This part leads a holding brake's magnetic flux to its inner friction face and ties the brake to a motor's rear housing. Distances run back from that face, along the shaft.

- Armature: closes on the face at 0, which lies flush with an outer pole.
- Shaft: 11.6 mm, turning inside the part.
- Brass bush: 19.96 mm bore, pressed on from 22.1 to 27.7 mm. Coil and lining ahead of it have 20.3 mm bores.
- Ring magnet: 23.3 × 35 mm, glued to a face at 27.7 mm.
- Housing: 39.04 mm bore with its seat at 31.2 mm. Four M3 screws on a 33 mm circle, at 45° to the axes, reach forward to 28.2 mm.
- Bearing: its 22 mm outer ring is held at 31.2 mm; its 14 mm inner ring turns.
- Leads: a 6.5 mm passage centred at 20 mm radius, 115°.
- Flux 0.28 mWb; torque 1 Nm.
- 10,000 a year.

Flux sets the material and the sections. Mild steel carries it well, and pole and flange are one turned piece, so no joint adds an air gap.

The tube is 20 mm outside with a 12.5 mm bore, which clears the shaft by 0.45 mm a side. Its section is π/4 × (20² − 12.5²) = 191 mm², so 0.28 mWb makes about 1.5 T, still short of saturation. Where the 3.5 mm flange meets the tube, the flux crosses π × 20 × 3.5 = 220 mm², so the flange is no bottleneck.

The 39 mm flange centres the brake in the housing with 0.04 mm of play. Its rear face also shuts in the bearing's outer ring. A relief 17 mm wide and 0.5 mm deep keeps it off the turning inner ring.

Four M3 threads go through the flange, and the screws stop 0.5 mm short of the magnet. The lead passage is a notch open to the rim. The pole face is ground, because it has to lie flush with the outer pole.

The model, in build123d:

```python
"""Inner pole."""

from math import cos, radians, sin
from build123d import *

WINDOW_R, WINDOW_ANGLE, WINDOW_D = 20, 115, 6.5  # way for the stator and brake leads
GLUE = 0.05
INNER_POLE_D = 20
INNER_POLE_BORE = 12.5
LINING_T = 1.5
BRAKE_COIL_L = 20
POLE_FLOOR = 2.5
BRAKE_MAGNET_T = 3
POLE_FLANGE_D, POLE_FLANGE, RELIEF_D, RELIEF = 39, 3.5, 17, 0.5  # the flange shuts in the rear bearing, clear of its inner ring
BRAKE_SCREW_R = 16.5
BRAKE_PLAY = 0.3
COIL_ROOM = LINING_T + BRAKE_COIL_L + 2 * BRAKE_PLAY
BUSH_L = POLE_FLOOR + BRAKE_MAGNET_T + 2 * GLUE
BRAKE_L = COIL_ROOM + BUSH_L + POLE_FLANGE  # the outer pole is bonded on face down on a plate, so that poles and lining lie flush


def polar(r, angle):
    return r * cos(radians(angle)), r * sin(radians(angle))


BRAKE_SCREWS = [polar(BRAKE_SCREW_R, 45 + 90 * k) for k in range(4)]
WINDOW = polar(WINDOW_R, WINDOW_ANGLE)


def spun(outline):
    """An outline of (radius, z) turned about z."""
    with BuildPart() as part:
        with BuildSketch(Plane.XZ):
            Polygon(*outline, align=None)
        revolve(axis=Axis.Z)
    return part.part


def ring(bore, d, z0, z1):
    return spun([(bore / 2, z0), (d / 2, z0), (d / 2, z1), (bore / 2, z1)])


def holes(places, d, z0, z1):
    return Part([Pos(*p) * ring(0, d, z0, z1).solid() for p in places])


with BuildPart() as part:
    add([ring(INNER_POLE_BORE, INNER_POLE_D, 0, BRAKE_L), ring(INNER_POLE_BORE, POLE_FLANGE_D, BRAKE_L - POLE_FLANGE, BRAKE_L)])
    add(ring(0, RELIEF_D, BRAKE_L - RELIEF, BRAKE_L), mode=Mode.SUBTRACT)
    add(holes(BRAKE_SCREWS, 3, BRAKE_L - POLE_FLANGE, BRAKE_L), mode=Mode.SUBTRACT)
    add(holes([WINDOW], WINDOW_D, BRAKE_L - POLE_FLANGE, BRAKE_L), mode=Mode.SUBTRACT)

result = part.part
```
